On a pneumatic therapy glove, a bellows runs along each digit. This part stands on the cloth and carries the bellows at a neck between two groups of folds; a snap-on cap closes over it.

Datum: cloth surface under the neck's middle; x along the digit, z up.
- Neck: 12 mm diameter, axis at z = 12.5. The folds leave 9 mm along x.
- Cap: rests at z = 5.5. Its two legs are 5 mm long in x and 1.1 mm thick, with inner faces at y = ±6.2 and ends at z = 1.5. Each has a barb pointing 0.7 mm inward, its catching face at z = 3.35.
- The bellows lifts the cap with up to 17 N. People also pinch the cap from both sides.
- The cloth is 2 mm thick, with skin below: only thread may pass through it.
- 600,000 a year; one in ten only guides an air tube, up to 9.2 mm across, in place of the neck.

At 600,000 a year this has to fall out of a simple mould, so it is PP with all undercuts reached from above or below.

The block is 8 × 18 mm and 5.5 mm high. Two saddles, one at each end, rise to z = 8.5 and cradle the neck. Between them, two cheeks face the cap's legs at y = ±6.1. Their slopes spread the legs on the way down, and the barbs then hook 0.6 mm under ledges at z = 3.5. A pinch only presses the legs against the cheeks, so it can't open the clip.

Windows in the underside form those ledges without slides. The 1.5 mm floor has two 1.6 mm eyes, 4.4 mm apart, so the seat is sewn on like a button. The thread lies in a well below the neck and doesn't rub on it.

CAD program (build123d, mm):

```python
"""Clip seat. The cap's legs straddle two cheeks, which spread them on the way down and then back them against a pinch."""

from build123d import *

AXIS_H = 12.5  # centre line above the cloth
NECK_R = 6
CLIP_L = 8
CLIP_W = 18
SEAT_H, SADDLE_W, SADDLE_H = 5.5, 9.6, 8.5
TONGUE_L, TONGUE_T, TONGUE_Y = 5, 1.1, 7.3  # the cap's snap legs
BARB, LEDGE_Z = 0.7, 3.5
PLAY = 0.1
WELL_L, WELL_W, FLOOR = TONGUE_L + 2 * PLAY, 8.4, 1.5  # between a seat's saddles
EYE_D, EYE_PITCH = 1.6, 4.4
DRAFT = 1
TONGUE_MIDDLE = TONGUE_Y - TONGUE_T / 2
LEG_ROOM = TONGUE_T / 2 + BARB + PLAY  # from the middle of a leg, for its barb and for springing over the ledge
CLIP_EYES = (0,)


def underside(eyes):
    """Windows up to the ledges that the barbs catch, and the pairs of eyes."""
    with BuildPart() as part:
        with BuildSketch(Plane.XY.offset(LEDGE_Z)):
            with GridLocations(0, 2 * TONGUE_MIDDLE, 1, 2):
                Rectangle(WELL_L, 2 * LEG_ROOM)
        extrude(amount=-LEDGE_Z, taper=-DRAFT)
        with Locations(*[(x, 0) for x in eyes]), GridLocations(0, EYE_PITCH, 1, 2):
            Cylinder(EYE_D / 2, FLOOR, align=(Align.CENTER, Align.CENTER, Align.MIN))
    return part.part


def seat_block(half_socket):
    """What takes one cap: two saddles for the neck, and between them a socket for the legs over a well."""
    with BuildPart() as part:
        with BuildSketch():
            RectangleRounded(CLIP_L, CLIP_W, 0.8)
        extrude(amount=SEAT_H, taper=DRAFT * 0.6)
        with BuildSketch(Plane.XY.offset(SEAT_H)):
            Rectangle(CLIP_L - 0.2, SADDLE_W)
        extrude(amount=SADDLE_H - SEAT_H, taper=DRAFT * 0.6)
        with Locations((0, 0, AXIS_H)):
            Cylinder(NECK_R, CLIP_L, rotation=(0, 90, 0), mode=Mode.SUBTRACT)
        with BuildSketch(Plane.XY.offset(LEDGE_Z)):
            Rectangle(WELL_L, 2 * half_socket)
        extrude(amount=SADDLE_H, taper=-DRAFT * 0.6, mode=Mode.SUBTRACT)
        with Locations((0, 0, LEDGE_Z)):
            Box(WELL_L, WELL_W, LEDGE_Z - FLOOR, align=(Align.CENTER, Align.CENTER, Align.MAX), mode=Mode.SUBTRACT)
    return part.part


face = TONGUE_Y - TONGUE_T - PLAY
with BuildPart() as part:
    add(seat_block(TONGUE_MIDDLE + LEG_ROOM))
    with BuildSketch(Plane.YZ):
        Polygon((WELL_W / 2, LEDGE_Z), (face, LEDGE_Z), (face, LEDGE_Z + 0.6), (face - BARB - PLAY, SEAT_H), (WELL_W / 2 + PLAY / 2, SEAT_H), align=None)
        mirror(about=Plane.YZ)
    extrude(amount=WELL_L / 2 + PLAY, both=True)
    add(underside(CLIP_EYES), mode=Mode.SUBTRACT)

result = part.part
```
